A garden grill rolls on two plastic wheels, each on its own stub that is fixed in a steel leg. Measured inward from the wheel's middle plane, the leg's outer face is at 46.5 mm and its inner face at 76.5, with 1.5 mm walls; outward, the hub ends at 16 mm, a 1.6 mm spring clip must hold the wheel just beyond it, and a cap's inside lies at 24 mm. The wheel brings up to 330 N at a kerb, in rain and dirt, and the yearly need is 40,000.

The stub is a cantilever, worst loaded at the leg's outer face: 330 N × 46.5 mm = 15.3 N m. In a 10 mm bar that is 156 MPa. An 8 mm bar would see 305, so I take 10 mm in S355, which yields at 355 and welds well.

It is 100 mm long. Inward it crosses both walls of the leg and stands 1.5 mm proud of the inner one, for a weld. Outward it ends at 22 mm, 2 mm short of the cap.

A 2 mm cross hole at 17.5 mm takes the clip, which then lies 0.7 mm beyond the hub, and leaves 3.5 mm of metal outside the hole. Bright bar is sawn, drilled and tumbled; it needs no turning, only 0.3 mm broken edges. Powder coat follows welding.

CAD program (CadQuery, mm):

```python
"""Axle. Along z, from the wheel's middle plane."""

import cadquery as cq

AXLE_D = 10
AXLE_L = 100
AXLE_END = 22
CLIP_AT = 17.5

axle = (
    cq.Workplane("XY", origin=(0, 0, AXLE_END))
    .circle(AXLE_D / 2)
    .extrude(-AXLE_L)
    .edges("%CIRCLE")
    .chamfer(0.3)
)
clip_hole = (
    cq.Workplane("YZ", origin=(0, 0, CLIP_AT))
    .circle(2 / 2)
    .extrude(AXLE_D, both=True)
)

result = axle.cut(clip_hole)
```
